On the oxygen side of an electrolyser cell, something must carry current from a ribbed wafer to the membrane's catalyst and still let water and gas through. It also backs the membrane against hydrogen at 30 bar.

- Datum: cell centre. The active area is 107 × 140 mm.
- It lies in a 0.25 thick frame with a window of 115.4 × 148.4, corners R6.2. On each side the window has an arm 102 high, reaching x = -71.25 (middle at y = -14) and x = 71.25 (y = 14).
- Water slots begin at x = 62.75 on either side. Feeds 0.8 wide run to them in the wafer's face.
- Behind the membrane, rubber lips press on lines 2 outside the active area and, over the feeds, at x = 60.75. A stiff frame begins 3.1 outside the active area. On each side, frame and first lip give way over about 18 of height to a hydrogen port (x = -67, y = 53 and x = 67, y = -53); there a stiff film 13.5 wide lies on the membrane, from x = 54.3 outward.
- 150 A, wet oxygen, up to 70 °C.
- Yearly need: 10,400.

Wet oxygen at anode potential rules out carbon and most metals. I choose porous sintered titanium, platinised so that its contact stays good, with the pores left open. Laser cutting follows the outline without pressing the pores shut.

The sheet is 0.25 thick, as its frame, and gauged so that it is never thicker. It measures 115 × 148, which is 4 beyond the active area all round. Its edge therefore lies under the stiff frame behind the membrane by 0.9, and the first rubber lip has solid backing. Only at the two hydrogen ports does the stiff film cover the edge instead, and the lip crosses the edge on either side of it.

Two tongues, 101.6 high, reach x = 62.5. They bridge the 0.8 feeds, so the second lip presses on metal instead of pushing the membrane into the openings. They stop 0.25 short of the water slots. There is 0.2 of play in the window, and rounded tips and roots avoid sharp notches.

The part in CadQuery (millimetres):

```python
"""Titanium layer."""

import cadquery as cq

FRAME_R = 1
ANODE_FRAME_T = 0.25
TITANIUM_T = ANODE_FRAME_T
ACTIVE_W, ACTIVE_H, WINDOW_R = 107, 140, 2  # the sub-gasket's window, 150 cm2
TITANIUM_LAP = 4
TITANIUM_PLAY = 0.2  # all round in the anode frame's window
TONGUE_X = 62.5  # two tongues of the titanium layer reach this far, and carry the cathode's frame and lips across the water feeds
TONGUE_ROOT_R = 0.8
WATER_SLOT_Y = (13, -41)
WATER_SLOT_L = 48
WATER_MIDDLE, WATER_SPAN = sum(WATER_SLOT_Y) / 2, WATER_SLOT_Y[0] - WATER_SLOT_Y[1] + WATER_SLOT_L  # over both slots of one side

width, height = ACTIVE_W + 2 * TITANIUM_LAP, ACTIVE_H + 2 * TITANIUM_LAP
span = WATER_SPAN - 2 * TITANIUM_PLAY

# a tongue toward each side's water manifolds
tongue = (
    cq.Workplane("XY")
    .center(-TONGUE_X / 2, WATER_MIDDLE)
    .rect(TONGUE_X, span)
    .extrude(TITANIUM_T)
    .edges("|Z")
    .fillet(FRAME_R)
)

# sintered sheet, 30% pores, drawn solid
layer = (
    cq.Workplane("XY")
    .rect(width, height)
    .extrude(TITANIUM_T)
    .edges("|Z")
    .fillet(WINDOW_R + TITANIUM_LAP)
    .union(tongue)
    .union(tongue.rotate((0, 0, 0), (0, 0, 1), 180))
)

# the tongues' roots
root_x, root_y = width / 2 + 0.1, abs(WATER_MIDDLE) + span / 2 + 0.1
layer = (
    layer.edges("|Z")
    .edges(cq.selectors.BoxSelector((-root_x, -root_y, 0), (root_x, root_y, TITANIUM_T)))
    .fillet(TONGUE_ROOT_R + TITANIUM_PLAY)
)

result = layer
```
